- Closes the top of a training UAV's fuselage pod, and comes off for service.
- Datum: x from the centreline, y aft from the wing's leading edge, heights from the seam with the hull.
- Hull rim: from a nose at y = -550, half width 95 at y = -417, 131 at -150, 82 at 350, where the pod ends open.
- Six tabs inside each side of the hull's rim stand 7 over the seam and line the cover up; three more, bonded inside the cover along each side of the hatch opening, bear the hatch.
- Wing underside: 56 to 58 high from y = 60 to 200.
- Four wing posts, 16 in diameter, come up at x = ±72.5, y = 39 and 219, leaning 2°.
- Hatch over batteries and radio: y = -417 to -3, 164 wide in front and 192 behind, corners of 12.
- A hand must reach the wing's plugs near y = 88, and their leads, which rise into the wing near y = 138.
- M3 screw points each side: y = -407, 10 and 331, 11 to 14 high.
- One 19 mm vent plug each side, at y = -160, 20 high.
- Full sun; the fuel fittings are in the hull.
- 20 a year.

The cover is a large, thin, doubly curved shell in the sun, with little load. Vacuum-formed ASA suits that: it weathers well, and 20 a year needs only a one-sided plug. The sides lean in by 3° so that the shell lifts straight off, and everything ends on the flat seam, trimmed 0.09 mm short so that the two rims don't fight. A routed edge strays by more than that, some 0.3 mm, so high spots are sanded down until the cover sits on the hull without force.

The wall is 1.5 mm. The top rises to 99 mm ahead of the wing, then drops to about 55 mm to pass under it.

Openings are routed and drilled afterwards. The hatch opening is 0.8 mm larger all round than the hatch. A 100 × 120 mm well with 15 mm corners lets a hand through to the plugs. The post holes are 18 mm, 1 mm clear all round, so the wing's load goes into the posts and not the sheet. Screw holes of 4.4 mm for M3 take up the forming tolerance.

The part in CadQuery (millimetres):

```python
"""Pod cover; z = 0 is level with the wing's leading edge, 75 over the seam."""

from math import cos, radians, sin, sqrt, tan

import cadquery as cq

INCIDENCE = 2  # wing and booms to the pod
TRIM = 0.09  # formed skins end this far short of a seam
SEAM_Z, POD_WALL, POD_DRAFT = -75, 1.5, 3
POD_ROWS = [  # y, half width, height over the seam, fullness of the top
    (-550, 0, 0, 2.1),
    (-541, 26, 20, 2.1),
    (-516, 51, 40, 2.1),
    (-477, 74, 59, 2.1),
    (-417, 95, 78, 2.1),
    (-325, 117, 94, 2.1),
    (-240, 128, 99, 2.2),
    (-150, 131, 94, 2.3),
    (-60, 128, 79, 2.5),
    (0, 124, 65, 2.7),
    (60, 118, 56, 2.9),
    (130, 111, 55, 3.0),
    (190, 104, 56, 3.0),
    (270, 94, 57, 3.0),
    (350, 82, 57, 3.0),
]
NOSE_Y, POD_END = POD_ROWS[0][0], POD_ROWS[-1][0]
HATCH = [(82, -417), (96, -3)]  # front and rear corner
HATCH_CORNER, HATCH_GAP = 12, 0.8
LOUVRE_Y = -160
LOUVRE_TURN = 12
LOUVRE = (19, 22, 6)
LEAD_WELL, LEAD_WELL_Y = (100, 120, 15), 130  # under the wing
FRAME_T = 6
FIREWALL_T = 9
BULKHEAD_Y, WING_FRAME_Y, FIREWALL_Y = -420, -3, POD_END - FIREWALL_T / 2
LUG_REACH = 10
LUG_HOLE = 4.4
LUGS = {  # station of the frame, the side of it, degrees round from the seam
    "Nose lug": (BULKHEAD_Y + FRAME_T / 2, 1, 9),
    "Middle lug": (WING_FRAME_Y + FRAME_T / 2, 1, 10),
    "Rear lug": (FIREWALL_Y - FIREWALL_T / 2, -1, 14),
}
STRAP_X = 72.5
WING_BOLTS = (40, 220)
POST_D = 16
POST_FOOT = -15
HOLE_LEAD = 6  # a drill starts this far off a curved skin


def spline(knots, values):
    """The natural cubic through the values, as a function."""
    n = len(knots)
    bend, rest = [0.0] * n, [0.0] * n
    for i in range(1, n - 1):
        before, after = knots[i] - knots[i - 1], knots[i + 1] - knots[i]
        pivot = before * bend[i - 1] + 2 * (before + after)
        bend[i] = -after / pivot
        rest[i] = (6 * ((values[i + 1] - values[i]) / after - (values[i] - values[i - 1]) / before) - before * rest[i - 1]) / pivot
    for i in range(n - 2, -1, -1):
        bend[i] = bend[i] * bend[i + 1] + rest[i]

    def value(u):
        i = min(max(sum(k <= u for k in knots) - 1, 0), n - 2)
        step = knots[i + 1] - knots[i]
        b = (u - knots[i]) / step
        a = 1 - b
        return a * values[i] + b * values[i + 1] + ((a**3 - a) * bend[i] + (b**3 - b) * bend[i + 1]) * step**2 / 6

    return value


POD_LINES = [spline([sqrt(row[0] - NOSE_Y) for row in POD_ROWS], [row[k] for row in POD_ROWS]) for k in (1, 2, 3)]


def pod_surface(run, turn):
    """A point of the cover, run squared behind the nose and turn degrees round from the left seam."""
    half, height, n = (line(run) for line in POD_LINES)
    c, s = cos(radians(turn)), sin(radians(turn))
    reach = (abs(c) ** n + abs(s) ** n) ** (-1 / n)
    rise = height * reach * s
    return cq.Vector((half - rise * tan(radians(POD_DRAFT))) * reach * c, NOSE_Y + run**2, SEAM_Z + rise)


def pod_normal(run, turn):
    along = pod_surface(run + 0.01, turn) - pod_surface(run - 0.01, turn)
    around = pod_surface(run, turn + 0.05) - pod_surface(run, turn - 0.05)
    return along.cross(around).normalized()


POD_TURNS = [180 * k / 24 for k in range(25)]


def pod_body(inset=0.0, skirt=False):
    """The solid half of the pod above the seam; with a skirt it reaches over the seam."""
    first, last, count, sections = 0.5, sqrt(POD_END + 170 - NOSE_Y), 37, []
    for k in range(count):
        run = first + (last - first) * k / (count - 1)
        points = [pod_surface(run, t) - pod_normal(run, t) * inset for t in POD_TURNS]
        if k in (0, count - 1):
            points = [cq.Vector(p.x, NOSE_Y + run**2 + inset * (k == 0), p.z) for p in points]
        points[0], points[-1] = (cq.Vector(p.x, p.y, SEAM_Z) for p in (points[0], points[-1]))
        if skirt:
            points = [points[0] * 2 - points[1], *points, points[-1] * 2 - points[-2]]
        top = cq.Edge.makeSpline(points, parameters=[float(i) for i in range(len(points))])
        sections.append(cq.Wire.assembleEdges([top, cq.Edge.makeLine(points[-1], points[0])]))
    return cq.Workplane(obj=cq.Solid.makeLoft(sections))


def drill(y, turn, d, depth=5):
    """The room that a drill square to the skin sweeps."""
    run = sqrt(y - NOSE_Y)
    normal = pod_normal(run, turn)
    return cq.Solid.makeCylinder(d / 2, depth + HOLE_LEAD, pod_surface(run, turn) - normal * depth, normal)


# the skin, from the nose to the firewall and down to the seam
room = cq.Workplane("XY", origin=(0, NOSE_Y - 10, SEAM_Z + TRIM)).box(
    400, POD_END - NOSE_Y + 10, 200, centered=(True, False, False)
)
cover = pod_body().intersect(room).cut(pod_body(POD_WALL, True))

# the hatch
(front_x, front_y), (rear_x, rear_y) = HATCH
front_x, front_y = front_x + HATCH_GAP, front_y - HATCH_GAP
rear_x, rear_y = rear_x + HATCH_GAP, rear_y + HATCH_GAP
hatch = (
    cq.Workplane("XY", origin=(0, 0, -100))
    .polyline([(front_x, front_y), (rear_x, rear_y), (-rear_x, rear_y), (-front_x, front_y)])
    .close()
    .extrude(200)
    .edges("|Z")
    .fillet(HATCH_CORNER + HATCH_GAP)
)

# the opening through which a hand reaches the wing plugs
well_width, well_length, well_corner = LEAD_WELL
lead_well = (
    cq.Workplane("XY", origin=(0, LEAD_WELL_Y, 0))
    .box(well_width, well_length, 200)
    .edges("|Z")
    .fillet(well_corner)
)
cover = cover.cut(hatch).cut(lead_well)

# lug screws and louvres, on both sides
drills = [drill(station + side * LUG_REACH, turn, LUG_HOLE) for station, side, turn in LUGS.values()]
drills.append(drill(LOUVRE_Y, LOUVRE_TURN, LOUVRE[0] + 0.25))
for tool in drills:
    cover = cover.cut(cq.Workplane(obj=tool)).cut(cq.Workplane(obj=tool.mirror("YZ")))

# wing posts, square to the wing
posts = (
    cq.Workplane("XY", origin=(0, 0, POST_FOOT + 3 - 34))
    .pushPoints([(x, y) for x in (STRAP_X, -STRAP_X) for y in WING_BOLTS])
    .circle((POST_D + 2) / 2)
    .extrude(34 + HOLE_LEAD)
    .rotate((0, 0, 0), (1, 0, 0), -INCIDENCE)
)
cover = cover.cut(posts)

result = cover
```
